- Sets how deep a gear meshes with a rack. The gear sits on a bracket that is screwed to a column face; this part goes between the two.
- Gear and rack: module 2, 20 degrees.
- The bracket's position must be adjustable by 0.3 mm either way, towards or away from the rack, to take up tolerances at assembly.
- Datum: the gear's axis height and the column's centreline. The faces meet from 0 to 41 mm sideways and from -118 to +112 mm in height.
- Four M8 screws pass through at 28 mm sideways, at heights -108, -8, 45 and 98.
- The joint carries up to 2.3 kN along the face by friction and must not settle.
- One per machine, 60 a year, each chosen at assembly.

Slotted holes would shift the bracket only along the face, not towards the rack, and jacking screws would leave it standing on points. A solid shim keeps the full face in contact.

The nominal thickness is 0.5 mm, so stock from 0.2 to 0.8 mm covers the range both ways. Moving the gear by 0.3 mm changes the backlash by 2 × 0.3 × tan 20° = 0.22 mm.

Stainless 304 comes as rolled shim stock of even thickness, does not rust between the faces and does not settle as plastic would. It is laser-cut to 39 x 230 mm, 2 mm short of the face's outer edge.

The four holes are 9 mm and closed, so the shim cannot slip out. The price is that the screws must come out to change it, which happens only when the mesh is set.

CAD program (OpenSCAD, mm):

```openscad
// Bracket shim, lying flat: x runs sideways from the column's centreline, y upwards from the gear's axis, z through the thickness.

$fn = 96;

COLUMN_FLAT = 41;
MODULE = 2;
IDLER_TEETH = 43;
RACK_X = 57;
IDLER_AT = [RACK_X + MODULE * IDLER_TEETH / 2, 890];
SHIM_T = 0.5;  // under the gear bracket; chosen from 0.2 to 0.8 to set the rack's backlash
BRACKET_ENDS = [-118, 112];
BRACKET_SCREWS = [for (z = [782, 882, 935, 988]) [28, z]];
CLEARANCE = [[3, 3.4], [4, 4.5], [5, 5.5], [6, 6.6], [8, 9], [10, 11], [12, 13.5]];
eps = 0.01;

module rect(u0, u1, v0, v1, radius) {
    offset(r = radius) offset(delta = -radius)
        translate([u0, v0]) square([u1 - u0, v1 - v0]);
}

// Points given by their height in the machine, from a given level; here that is the gear's axis.
function above(level, points) = [for (p = points) [p[0], p[1] - level]];

module holes(diameter, points, depth) {
    for (p = points)
        translate([p[0], p[1], -eps]) cylinder(d = diameter, h = depth + 2 * eps);
}

difference() {
    linear_extrude(SHIM_T)
        rect(0, COLUMN_FLAT - 2, BRACKET_ENDS[0], BRACKET_ENDS[1], 2);
    holes(lookup(8, CLEARANCE), above(IDLER_AT[1], BRACKET_SCREWS), SHIM_T);
}
```
